This piece fixes a plug-in network card to the server's chassis, lets its cooling air out and earths its port; 50,000 a year. It follows the PCIe CEM full-height bracket: 120.02 to the screw tab, 18.42 wide, 0.86 +- 0.08 thick. From the card's finger edge (y) and the board's top (z), it meets a cover spanning y 12.7 to 68.5 and 14.4 high, its upper front edge cut back 1.2 down to z 14, with M2 threads, countersunk to 2.4, at y 16.9 and 64.8, z 11.5, for countersunk heads 3.5 across and 0.85 deep; a port cage 23.38 x 10.3, centred at y 46.6, z 5.85, passes through, ringed by spring fingers that stand 0.75 off it and want pressing by 0.3. Lamps shine at z 0.4, y 29.8, 32.8, 60.4 and 63.4, the card leaves a pocket 4.35 deep, counted from the bracket's outer face, along the lower edge from y 14.15 to 67.05, and no free opening may exceed 5 mm, to hold back radio noise.

I stamp it from 0.8 stainless 304, quarter hard, in a progressive die, then countersink and polish it. The sheet is inside the standard's tolerance, and bends have an inside radius of 0.8.

The port window is 24.28 x 11.2, which leaves 0.45 round the cage and presses the fingers by 0.3. Air leaves through 40 vents, none longer than 3.9. The webs between them are 0.85 to 0.9, about one sheet thickness, so the punches don't tear them. Vents are left out or shortened where the screws and the four 1.6 lamp holes sit, and two more in the lowest row are shorter.

Flanges along both edges stiffen the perforated face; the lower one, 52.4 long, fits the card's pocket. The screw heads are deeper than the sheet, so each seat opens from 2.8 to 3.8 and the rest of the cone sinks into the cover.

CAD program (CadQuery, mm):

```python
"""Bracket."""

from math import cos, radians, sin, tan
import cadquery as cq

BOTTOM, TOP = -2.83, 15.59  # PCIe CEM bracket, 18.42 wide, with its I/O window from 0.35 to 12.41
SCREW_SEAT = 3.8
FACE_SCREW_Y, FACE_SCREW_Z = (16.9, 64.8), 11.5
SHEET, SHEET_R = 0.8, 0.8
TAB_Y, TAB_OUT, TAB_Z, TAB_SCREW_X, TAB_SCREW_D = 104.86, 11.43, (BOTTOM - 3.17, TOP - 2.54), -5.08, 4.42
TAB_SLOT_Z, TAB_SLOT_W, TAB_SLOT_DEEP, CORNER_R = 3.9, 3, 3.7, 1.5
TIP_Y, TONGUE_Y, TONGUE_STEP, KICK_Y, KICK = TAB_Y - 120.02, -7.9, 4.11, -8.6, 5
UPPER_Y, LOWER_Y, FLANGE_X = (1.5, 99.2), (14.4, 66.8), 4.1
COUNTERSUNK_HOLE = 2.8
VENT_R, VENT_TOP, LAMP_D, LAMP_Z = 0.6, 13.1, 1.6, 0.4
NEAR_VENT_Y, NEAR_VENT_W, NEAR_VENT_PITCH = 31.6, 3.9, 4.75
NEAR_VENT_ROWS = [(10.3, VENT_TOP), (6.5, 9.4), (2.7, 5.6), (0.4, 1.8)]
NEAR_VENT_TRIM = {(1, 3): (0, 0.7), (3, 3): (0.5, 0), (4, 3): (0, 1.3)}  # three of the lowest row are shorter
FAR_VENT_Y, FAR_VENT_W, FAR_VENT_PITCH = 61.1, 3, 3.85
FAR_VENT_ROWS, LAMP_VENT_Z = [(9.5, VENT_TOP), (4.7, 8.6), (0.5, 3.8)], (2.4, 3.8)
PORT_Y = 46.6
PORT_Z = 0.7
PORT_W = 22.88
PORT_H = 9.8
PORT_GAP = 0.45
CAGE_T = 0.25
CAGE_W, CAGE_H = PORT_W + 2 * CAGE_T, PORT_H + 2 * CAGE_T
LAMP_Y = [PORT_Y + side * off for side in (-1, 1) for off in (13.8, 16.8)]
BEND = SHEET + SHEET_R


def span(xs, ys, radius=0):
    """A rectangle between two x and two y."""
    sketch = (
        cq.Sketch()
        .push([(sum(xs) / 2, sum(ys) / 2)])
        .rect(abs(xs[1] - xs[0]), abs(ys[1] - ys[0]))
        .reset()
    )
    if radius:
        sketch = sketch.vertices().fillet(radius).reset()
    return sketch


def about(middle, width):
    return middle - width / 2, middle + width / 2


def vents():
    """The bracket's vents by column and row: (y, y), (z, z). Screws and lamps take the place of some."""
    near = {(c, r): (about(NEAR_VENT_Y - c * NEAR_VENT_PITCH, NEAR_VENT_W), zs)
            for c in range(7) for r, zs in enumerate(NEAR_VENT_ROWS) if (c, r) not in ((0, 3), (3, 0))}
    for place, (less, more) in NEAR_VENT_TRIM.items():
        (y0, y1), zs = near[place]
        near[place] = (y0 + less, y1 - more), zs
    far = {(-1 - c, r): (about(FAR_VENT_Y + c * FAR_VENT_PITCH, FAR_VENT_W), LAMP_VENT_Z if c < 2 and r == 2 else zs)
           for c in range(5) for r, zs in enumerate(FAR_VENT_ROWS) if (c, r) != (1, 0)}
    return {**near, **far}


def port_window():
    return about(PORT_Y, CAGE_W + 2 * PORT_GAP), (PORT_Z - PORT_GAP, PORT_Z + CAGE_H + PORT_GAP)


def bent_sheet():
    """The sheet with its kicked tip and its top tab, bent but not yet cut to outline."""
    across = cos(radians(KICK)), -sin(radians(KICK))
    tip_x = SHEET / 2 - (KICK_Y - TIP_Y) * tan(radians(KICK))
    kick_end = KICK_Y + (SHEET_R + SHEET / 2) * tan(radians(KICK / 2))

    def tip(off):
        return tip_x + off * across[0], TIP_Y + off * across[1]

    def kick(radius):
        return -SHEET_R + radius * across[0], kick_end + radius * across[1]

    return (
        cq.Workplane("XY", origin=(0, 0, TAB_Z[0]))
        .moveTo(*tip(SHEET / 2))
        .lineTo(*kick(BEND))
        .tangentArcPoint((SHEET, kick_end), relative=False)
        .lineTo(SHEET, TAB_Y - SHEET_R)
        .tangentArcPoint((-SHEET_R, TAB_Y + SHEET), relative=False)
        .lineTo(-TAB_OUT, TAB_Y + SHEET)
        .lineTo(-TAB_OUT, TAB_Y)
        .lineTo(-SHEET_R, TAB_Y)
        .tangentArcPoint((0, TAB_Y - SHEET_R), relative=False)
        .lineTo(0, kick_end)
        .tangentArcPoint(kick(SHEET_R), relative=False)
        .lineTo(*tip(-SHEET / 2))
        .close()
        .extrude(TOP - TAB_Z[0])
    )


def bracket_face():
    """The face's outline in y and z, up to the bends of its flanges."""
    shoulder = TONGUE_Y + TONGUE_STEP
    low, high, jog = BOTTOM + TONGUE_STEP, TOP - TONGUE_STEP, BOTTOM - TAB_Z[0]
    outline = (
        cq.Workplane("YZ")
        .polyline([(TIP_Y, low), (TONGUE_Y, low), (shoulder, BOTTOM), (UPPER_Y[1], BOTTOM),
                   (UPPER_Y[1] + jog, TAB_Z[0]), (TAB_Y + SHEET, TAB_Z[0]), (TAB_Y + SHEET, TAB_Z[1]),
                   (UPPER_Y[1], TAB_Z[1]), (UPPER_Y[1], TOP), (shoulder, TOP), (TONGUE_Y, high), (TIP_Y, high)])
        .close()
        .extrude(TAB_OUT, both=True)
        .edges("|X").edges("<Y").fillet(CORNER_R)
    )
    flanges = (
        cq.Workplane("YZ")
        .placeSketch(span(UPPER_Y, (TOP - BEND, TOP)), span(LOWER_Y, (BOTTOM, BOTTOM + BEND)))
        .extrude(TAB_OUT, both=True)
    )
    # bend reliefs
    reliefs = (
        cq.Workplane("YZ")
        .pushPoints([(UPPER_Y[0] - SHEET / 2, TOP), (LOWER_Y[0] - SHEET / 2, BOTTOM), (LOWER_Y[1] + SHEET / 2, BOTTOM)])
        .slot2D(2 * BEND + SHEET, SHEET, 90)
        .extrude(TAB_OUT, both=True)
    )
    return outline.cut(flanges).cut(reliefs)


def flange(ys, edge, inward):
    """A flange along one edge of the face, with its bend."""
    return (
        cq.Workplane("XZ", origin=(0, ys[0], 0))
        .moveTo(0, 0)
        .lineTo(0, edge + inward * BEND)
        .tangentArcPoint((BEND, edge), relative=False)
        .lineTo(FLANGE_X, edge)
        .lineTo(FLANGE_X, edge + inward * SHEET)
        .lineTo(BEND, edge + inward * SHEET)
        .tangentArcPoint((SHEET, edge + inward * BEND), relative=False)
        .lineTo(SHEET, 0)
        .close()
        .extrude(ys[0] - ys[1])
    )


bracket = bent_sheet().intersect(bracket_face())

# The top tab
bracket = bracket.edges("|Y").edges("<X").fillet(CORNER_R)
tab_plane = cq.Workplane("XZ", origin=(0, TAB_Y, 0))
tab_screw = (
    tab_plane.center(TAB_SCREW_X, TAB_Z[0])
    .slot2D(2 * (BOTTOM - TAB_Z[0]) + TAB_SCREW_D, TAB_SCREW_D, 90)
    .extrude(-SHEET)
)
tab_slot = (
    tab_plane
    .placeSketch(span(about(-TAB_OUT, 2 * TAB_SLOT_DEEP), about(TAB_SLOT_Z, TAB_SLOT_W), 0.5))
    .extrude(-SHEET)
)
bracket = bracket.cut(tab_screw).cut(tab_slot)

bracket = bracket.union(flange(UPPER_Y, TOP, -1)).union(flange(LOWER_Y, BOTTOM, 1))
bracket = bracket.edges("|Z").edges(">X").fillet(CORNER_R)

# Vents, port window and lamps
openings = [span(ys, zs, VENT_R) for ys, zs in vents().values()] + [span(*port_window(), SHEET / 2)]
bracket = bracket.cut(cq.Workplane("YZ").placeSketch(*openings).extrude(SHEET))
lamps = cq.Workplane("YZ").pushPoints([(y, LAMP_Z) for y in LAMP_Y]).circle(LAMP_D / 2).extrude(SHEET)
bracket = bracket.cut(lamps)

# Face screws, countersunk from the outside
bracket = (
    bracket.copyWorkplane(cq.Workplane("ZY"))
    .pushPoints([(FACE_SCREW_Z, y) for y in FACE_SCREW_Y])
    .cskHole(COUNTERSUNK_HOLE, SCREW_SEAT, 90, depth=SHEET)
)

result = bracket
```
